- Closes the rear of an aircraft pylon and brings its sides to a rounded trailing edge.
- Datum: top rear edge of the pylon's box, at mid-width. The box is 96 mm wide; the trailing edge lies 450 mm aft.
- Two ribs inside, 20 mm thick, have their middles 10 and 118 mm down and will be cut to your inner shape. Each has three M4 threads a side, 44, 217 and 390 mm aft.
- A discharger's 15 mm neck passes through the trailing edge, 10 mm down.
- The radome below is drawn 22 mm aft to free it. Its top is then an arc of radius 2,650 mm, centred 194 mm aft and 2,793 mm down.
- Load: 18 g down with 6 g sideways, factor included. Airflow and rain.
- Four a year.

The fairing has to be smooth, light and out of the radome's way. One 2 mm sheet of 6061-T4 does it: cut flat, then bent once round the trailing edge at 16 mm inside radius. Each side tapers by 4 degrees from the 96 mm box, so there is no seam in the airflow.

The lower edge is cut to a radius of 2,651.5 mm about the radome's centre. That leaves 1.5 mm when the radome is drawn off, and makes the fairing 142 to 154 mm deep.

Twelve countersunk holes meet the ribs' threads. Their sinks are 1.25 mm deep, so the sheet keeps 0.75 mm of full-size hole. The piece weighs about 0.72 kg; at 18 g that is 127 N, or 11 N a screw. The discharger's neck has a 16 mm hole, 0.5 mm clear all round.

The part in CadQuery (millimetres):

```python
"""Trailing fairing. Its lower edge leaves the radome room to be drawn off its spigot."""

from math import asin, atan2, cos, hypot, sin, sqrt
import cadquery as cq

R = 275
SKIN = 2
SEAM_GAP = 0.5
TAIL_JOINT = 3310
TAIL_ARCS = ((2650, 15.5), (700, 24.5))
TAIL_UPSWEEP = 1.5
TAIL_CUFF = 26
TAIL_STRAIGHT = 6
RADOME_LAP = 22
PYLON_Y = 2165
PYLON_Z = 489
PYLON_SLOPE = 3
PYLON_CORE, PYLON_PLATE = 80, 8  # width
PYLON_HALF = PYLON_CORE / 2 + PYLON_PLATE
PYLON_BOX = 1215
PYLON_CHORD = 1665
TRAILING_RADIUS = 17
TAIL_RIB = 20
DISCHARGER_NECK = (15, 4)
TAIL_RIB_W = (-TAIL_RIB / 2, -118)
FLUSH_HEAD = 6.6
SCREW_HOLE = 4.2

UPSWEPT = cq.Location((0, 0, TAIL_CUFF), (1, 0, 0), -TAIL_UPSWEEP)
PYLON_ON_AXIS = cq.Location((0, PYLON_Y, PYLON_Z), (1, 0, 0), -PYLON_SLOPE)
TRAILING_RUN = PYLON_CHORD - PYLON_BOX - SEAM_GAP - TRAILING_RADIUS - SKIN / 2
TRAILING_SPAN = hypot(PYLON_HALF - SKIN / 2, TRAILING_RUN)
TAPER = atan2(PYLON_HALF - SKIN / 2, TRAILING_RUN) - asin(TRAILING_RADIUS / TRAILING_SPAN)  # radians
TRAILING_SIDE = sqrt(TRAILING_SPAN**2 - TRAILING_RADIUS**2)


def on_pylon(y, z):
    """(v, w) of a station and a height above the pod's axis."""
    return (PYLON_ON_AXIS.inverse * cq.Location((0, y, z))).toTuple()[0][1:]


def flank(side):
    """Start and end of the right-hand flat, side outwards of the sheet's middle."""
    nose = TRAILING_RADIUS + side
    return (
        (PYLON_HALF - SKIN / 2 + side * cos(TAPER), SEAM_GAP + side * sin(TAPER)),
        (nose * cos(TAPER), SEAM_GAP + TRAILING_RUN + nose * sin(TAPER)),
    )


# the bent sheet
outer_start, outer_end = flank(SKIN / 2)
inner_start, inner_end = flank(-SKIN / 2)
tip = PYLON_CHORD - PYLON_BOX
part = (
    cq.Workplane("XY")
    .moveTo(*outer_start)
    .lineTo(*outer_end)
    .threePointArc((0, tip), (-outer_end[0], outer_end[1]))
    .lineTo(-outer_start[0], outer_start[1])
    .lineTo(-inner_start[0], inner_start[1])
    .lineTo(-inner_end[0], inner_end[1])
    .threePointArc((0, tip - SKIN), inner_end)
    .lineTo(*inner_start)
    .close()
    .extrude(-250)
)

# the lower edge, clear of the radome
radius = TAIL_ARCS[0][0]
_, centre_y, centre_z = (UPSWEPT * cq.Location((0, R - radius, TAIL_STRAIGHT))).toTuple()[0]
v, w = on_pylon(TAIL_JOINT + RADOME_LAP + centre_z, centre_y)
radome = (
    cq.Workplane("YZ")
    .center(v - PYLON_BOX, w)
    .circle(radius + 1.5)
    .extrude(2 * PYLON_HALF, both=True)
)
part = part.cut(radome)

# countersunk holes of the flush screws, along both flats
mouth, sink = SCREW_HOLE / 2, (FLUSH_HEAD + 0.1) / 2
cutter = (
    cq.Workplane("XZ")
    .polyline([
        (0, 0.5),
        (sink - 0.05, 0.5),
        (sink - 0.05, -0.05),
        (mouth, mouth - sink),
        (mouth, -SKIN - 1.5),
        (0, -SKIN - 1.5),
    ])
    .close()
    .revolve(360, (0, 0, 0), (0, 1, 0))
    .val()
)
flat = cq.Plane(
    origin=(*outer_start, 0),
    xDir=(-sin(TAPER), cos(TAPER), 0),
    normal=(cos(TAPER), sin(TAPER), 0),
)
screws = (
    cq.Workplane(flat)
    .pushPoints([(TRAILING_SIDE * f, w) for w in TAIL_RIB_W for f in (0.1, 0.5, 0.9)])
    .eachpoint(lambda loc: cutter.moved(loc), True)
)
part = part.cut(screws).cut(screws.mirror("YZ"))

# the discharger's hole in the trailing edge
discharger = (
    cq.Workplane("XZ", origin=(0, tip + 0.5, TAIL_RIB_W[0]))
    .circle((DISCHARGER_NECK[0] + 1) / 2)
    .extrude(DISCHARGER_NECK[1] + 2)
)
result = part.cut(discharger)
```
